Wanted: the bulkhead between a servo motor's housing and its encoder room. Datum: the housing's rear face, z rearward; angles from x.

- Housing: bore 50.5 H7, M4 threads on a 57 mm circle at 59° + 90°k, arms 36 mm wide.
- Cover: seats at z = 7, bore 49 H7, M3 screws on 57 mm at 31° + 90°k, arms 39.5 mm wide.
- Bearing 8 x 22 x 7 from z = 0 to 7; shim and circlip behind it, 14 mm across.
- Brake: its 21.98 mm spigot, 5 long, clamps the bearing's outer ring; three M3 x 16 screws on 31 mm at 90° + 120°k.
- Encoder: seat at z = 11.5, M3 screws on 42 mm at 0° and 180°; earth screw at 330°.
- Guard: 2.3 mm pegs at radius 20.8, 25° and 126°, and a plain leg at 227°.
- Leads: radius 19.5, 242° to 288°, one plug 5.5 x 4.3 mm.
- Outline: 58 mm across the arms, as housing and cover; between the arms a torque driver's 6 mm shank passes to the motor's mounting screws, on 63 mm at 45° + 90°k.

Loads: 54 N radial, 103 N rearward, 2 N m from the brake. 105 °C, splashes. 8000 a year.

So many bosses, holes and two spigots on one thin wall point to die casting, in A380, with the fits turned afterwards and the outside powder coated.

The bearing sits in a 22 H7 bore against a floor at z = 7, which takes the rearward thrust. A 17 mm throat behind it leaves room for shim and circlip. The hub round it is 28 mm outside, a 3 mm wall.

Spigots of 50.48 and 48.98 mm, each 4.5 long with an O-ring groove, centre the shield in the housing and the cover on the shield. The web is 3 mm, with three ribs from the brake's bosses to the rim, where the holding torque goes. M4 heads sink 4.2 mm below the cover's seat.

The leads pass a curved window about 6 mm wide, 44° between the centres of its round ends and some 63° in all, wide enough for the plug. The outline slopes from the housing's arms to the cover's wider ones.

The model, in build123d:

```python
"""Rear shield."""

import math
from functools import cache
from build123d import *

FLANGE = 58
MOUNT_PCD = 63
SCREW_PCD, SCREW_ANGLE = 57, 59  # the screws that hold both end shields
ARM, ARM_ROOT, ARM_CORNER = 36, 4.25, 2  # cross-shaped section
REAR_ARM, REAR_ROOT = 39.5, 2.5  # the wider section of shield and cover
DRIVER_ROOM = 6.6  # in its roots, for the 6 mm shank of a torque driver
SHIELD_THICK = 7
SHIELD_SLOPE = 3
STOCK = 0.6  # on cast faces that are machined
SIDE_STOCK = 0.3  # on cast bores and spigots, at the least
DRAFT_OUT, DRAFT_IN, DRAFT_PIN = 2, 3, 4
CAST_FILLET, ROOT_FILLET, RIB = 1, 0.6, 2
LEAD_IN = 0.5
SPIGOT_LONG, SPIGOT_PLAY, SPIGOT_WALL = 4.5, 0.02, 2.7
FRONT_BORE = 49
REAR_BORE = 50.5
GROOVE_WIDE = 2
GROOVE_DEEP = 1.15
GROOVE_FROM = 1
M3 = 3
M3_CORE = 2.5
M3_CLEAR = 3.4
M3_BORE = 6
M4_CLEAR = 4.5
M4_BORE = 7.5
M4_SINK = 4.2
REAR_BEARING = (8, 22, 7)
SHIELD_BACK = SHIELD_THICK + SPIGOT_LONG
SHIELD_WEB, SHIELD_HUB_D, SHIELD_THROAT = 3, 28, 17
BEARING_FLOOR = REAR_BEARING[2]
WINDOW_AT, WINDOW_WIDE, WINDOW_ANGLE, WINDOW_ARC, WINDOW_DRAFT = 18.3, 6.4, 265, 44, 5  # the brake's leads pass it with their socket on, the stator's with bare contacts
BRAKE_PCD, BRAKE_ANGLE, BRAKE_SINK, BRAKE_BOSS = 31, 90, 4.5, 7.6
ENCODER_PCD, EAR_ANGLES, SMALL_BOSS, SMALL_THREAD = 42, (0, 180), 6, 6.5
EARTH_ANGLE = 330
LEG_CIRCLE = 20.8
LEG_ANGLES = (25, 126, 227)
PEG_HOLE = 2.5
PEG_LONG = 2.5
PEG_BOSS = 5
COVER_ANGLE = 90 - SCREW_ANGLE
BOTTOM = (Align.CENTER, Align.CENTER, Align.MIN)


def lean(depth, angle):
    """How far a drafted wall leans over its depth."""
    return depth * math.tan(math.radians(angle))


def polar(radius, angle):
    return radius * math.cos(math.radians(angle)), radius * math.sin(math.radians(angle))


def circle_of(diameter, count, start=0):
    return [polar(diameter / 2, start + 360 * k / count) for k in range(count)]


def outline(corners, plane=Plane.XY):
    """A sketch through corners (x, y) or (x, y, radius)."""
    with BuildSketch(plane) as sketch:
        Polygon(*[c[:2] for c in corners], align=None)
        for x, y, radius in (c for c in corners if len(c) == 3):
            fillet(sketch.vertices().sort_by_distance((x, y, 0))[0], radius)
    return sketch.sketch


def section(corners):
    """A half section (radius, z) to revolve about z."""
    return outline(corners, Plane.XZ)


def ring_section(inner_d, outer_d, low, high):
    return section([(inner_d / 2, low), (outer_d / 2, low), (outer_d / 2, high), (inner_d / 2, high)])


def cross(size, arm, root):
    """Corners of the cross-shaped section."""
    quarter = [(size / 2, arm / 2, ARM_CORNER), (arm / 2, arm / 2, root), (arm / 2, size / 2, ARM_CORNER)]
    return [(x * c - y * s, x * s + y * c, r) for c, s in ((1, 0), (0, 1), (-1, 0), (0, -1)) for x, y, r in quarter]


def roots(part):
    """The sharp inside edges of a casting or moulding."""
    def hollow(edge):
        faces, middle = [face for face in part.faces() if edge in face.edges()], edge.position_at(0.5)
        return len(faces) == 2 and part.is_inside(middle + (faces[0].normal_at(middle) - faces[1].normal_at(middle)) * 0.02) and faces[0].normal_at(middle).dot(faces[1].normal_at(middle)) < 0.9
    return [edge for edge in part.edges() if hollow(edge)]


def spigot(bore, face, way):
    """A spigot for that bore, from its end to the shoulder at z = face; way is the side of the face that it stands on."""
    r, end = (bore - SPIGOT_PLAY) / 2, face + way * SPIGOT_LONG
    return [(r - LEAD_IN, end), (r, end - way * LEAD_IN), (r, face)]


def seal_groove(bore, face, way):
    """Root diameter and both flanks of the O-ring groove in a spigot."""
    return bore - 2 * GROOVE_DEEP, *sorted((face + way * GROOVE_FROM, face + way * (GROOVE_FROM + GROOVE_WIDE)))


def turned_away(profile, radius, z):
    """What the lathe takes off between a profile, the given radius and the plane at z."""
    return section([*profile, (radius, profile[-1][1]), (radius, z), (profile[0][0], z)])


MOUNT_HOLES = circle_of(MOUNT_PCD, 4, 45)
SHIELD_SCREWS = circle_of(SCREW_PCD, 4, SCREW_ANGLE)
COVER_SCREWS = circle_of(SCREW_PCD, 4, COVER_ANGLE)
BRAKE_SCREWS = circle_of(BRAKE_PCD, 3, BRAKE_ANGLE)
SMALL_SCREWS = [polar(ENCODER_PCD / 2, a) for a in (*EAR_ANGLES, EARTH_ANGLE)]
LEGS = [polar(LEG_CIRCLE, a) for a in LEG_ANGLES]
PEGS = LEGS[:2]
SHIELD_SPIGOT, SHIELD_REGISTER = spigot(REAR_BORE, 0, -1), spigot(FRONT_BORE, SHIELD_THICK, 1)
SHIELD_GROOVES = seal_groove(REAR_BORE, 0, -1), seal_groove(FRONT_BORE, SHIELD_THICK, 1)
SHIELD_BORE = [(REAR_BEARING[1] / 2 + LEAD_IN, -SPIGOT_LONG), (REAR_BEARING[1] / 2, LEAD_IN - SPIGOT_LONG), (REAR_BEARING[1] / 2, BEARING_FLOOR)]
SHIELD_FLOOR = SHIELD_BACK - SHIELD_WEB
WINDOW_LINE = Edge.make_circle(WINDOW_AT, start_angle=WINDOW_ANGLE - WINDOW_ARC / 2, end_angle=WINDOW_ANGLE + WINDOW_ARC / 2)


@cache
def shield_casting():
    """The shield as it leaves the die, which parts at the cover's seat."""
    front, back, nose, tail = -STOCK, SHIELD_THICK + STOCK, -SPIGOT_LONG - STOCK, SHIELD_BACK + STOCK
    bore, floor = REAR_BEARING[1] / 2 - SIDE_STOCK, BEARING_FLOOR - STOCK
    ring, register, inside = REAR_BORE / 2 + SIDE_STOCK, FRONT_BORE / 2 + SIDE_STOCK, REAR_BORE / 2 - SPIGOT_WALL
    middle, thin = 2 * lean(back - SHIELD_SLOPE, DRAFT_OUT), 2 * lean(back - front, DRAFT_OUT)
    with BuildPart() as casting:
        loft([outline(cross(FLANGE - thin, ARM - STOCK, ARM_ROOT), Plane.XY.offset(front)),
              outline(cross(FLANGE - middle, REAR_ARM - middle, REAR_ROOT), Plane.XY.offset(SHIELD_SLOPE)),
              outline(cross(FLANGE, REAR_ARM, REAR_ROOT), Plane.XY.offset(back))], ruled=True)
        with Locations(*[(x, y, front) for x, y in MOUNT_HOLES]):
            Cone((DRIVER_ROOM + thin) / 2, DRIVER_ROOM / 2, back - front, align=BOTTOM, mode=Mode.SUBTRACT)
        Cylinder(FRONT_BORE / 2, 2 * tail, mode=Mode.SUBTRACT)
        revolve(section([
            (bore, nose), (SHIELD_HUB_D / 2, nose), (SHIELD_HUB_D / 2 + lean(SHIELD_FLOOR - nose, DRAFT_IN), SHIELD_FLOOR, CAST_FILLET),
            (inside - lean(SHIELD_FLOOR - nose, DRAFT_IN), SHIELD_FLOOR, CAST_FILLET), (inside, nose), (ring, nose),
            (ring + lean(SPIGOT_LONG, DRAFT_IN), front, ROOT_FILLET), (ring + 1, front), (ring + 1, back),
            (register + lean(SPIGOT_LONG, DRAFT_IN), back, ROOT_FILLET), (register, tail), (SHIELD_THROAT / 2 + lean(tail - floor, 5), tail),
            (SHIELD_THROAT / 2, floor), (bore - lean(floor - nose, DRAFT_IN), floor, 0.8)]), Axis.Z)
        for holes, d, top in ((BRAKE_SCREWS, BRAKE_BOSS, nose), (SMALL_SCREWS, SMALL_BOSS, 0), (PEGS, PEG_BOSS, SHIELD_FLOOR - PEG_LONG)):
            with Locations(*[(x, y, top) for x, y in holes]):
                Cone(d / 2, d / 2 + lean(SHIELD_FLOOR + 1 - top, DRAFT_IN), SHIELD_FLOOR + 1 - top, align=BOTTOM)
        with BuildSketch(Plane.XY.offset(SHIELD_FLOOR + 1)):  # ribs from the brake's bosses to the rim
            with PolarLocations(inside - 2, 3, BRAKE_ANGLE):
                Rectangle(6, RIB + 1)
        extrude(amount=-SHIELD_FLOOR - 1, taper=DRAFT_IN)
        fillet([edge for edge in roots(casting.part) if math.hypot(*tuple(edge @ 0.5)[:2]) < inside + 0.5], ROOT_FILLET)
        with BuildSketch(Plane.XY.offset(tail)):  # window for the leads
            SlotArc(WINDOW_LINE, WINDOW_WIDE)
        extrude(amount=SHIELD_FLOOR - tail - 0.5, taper=WINDOW_DRAFT, mode=Mode.SUBTRACT)
        with Locations(*[(x, y, front) for x, y in SHIELD_SCREWS]):  # cored, and drilled to size
            r = M4_CLEAR / 2 - SIDE_STOCK
            Cone(r - lean(back - front, DRAFT_PIN), r, back - front, align=BOTTOM, mode=Mode.SUBTRACT)
        revolve(section([(0, nose), (bore, nose), (bore - lean(floor - 1 - nose, DRAFT_IN), floor - 1), (0, floor - 1)]), Axis.Z, mode=Mode.SUBTRACT)
    return casting.part


with BuildPart() as shield:
    add(shield_casting())
    revolve(turned_away([(0, -SPIGOT_LONG), *SHIELD_SPIGOT], FLANGE, -SHIELD_BACK), Axis.Z, mode=Mode.SUBTRACT)
    revolve(turned_away([(0, SHIELD_BACK), *SHIELD_REGISTER], FLANGE, 2 * SHIELD_BACK), Axis.Z, mode=Mode.SUBTRACT)
    revolve(turned_away(SHIELD_BORE, 0, -SHIELD_BACK), Axis.Z, mode=Mode.SUBTRACT)
    for root, low, high in SHIELD_GROOVES:
        revolve(ring_section(root, FLANGE, low, high), Axis.Z, mode=Mode.SUBTRACT)
    with Locations(*[(x, y, SHIELD_THICK) for x, y in SHIELD_SCREWS]):
        CounterBoreHole(M4_CLEAR / 2, M4_BORE / 2, M4_SINK, SHIELD_BACK)
    with Locations(*COVER_SCREWS):
        Hole(M3 / 2)
    with Locations(*[(x, y, SHIELD_BACK) for x, y in BRAKE_SCREWS]):
        CounterBoreHole(M3_CLEAR / 2, M3_BORE / 2, BRAKE_SINK, 2 * SHIELD_BACK)
    with Locations(*[(x, y, SHIELD_BACK) for x, y in SMALL_SCREWS]):  # torque arm and earth lug
        Hole(M3 / 2, SMALL_THREAD + 0.5)
        Hole(M3_CORE / 2, SMALL_THREAD + 2)
    with Locations(*[(x, y, SHIELD_BACK) for x, y in PEGS]):
        Hole(PEG_HOLE / 2, PEG_LONG + 0.5)

result = shield.part
```
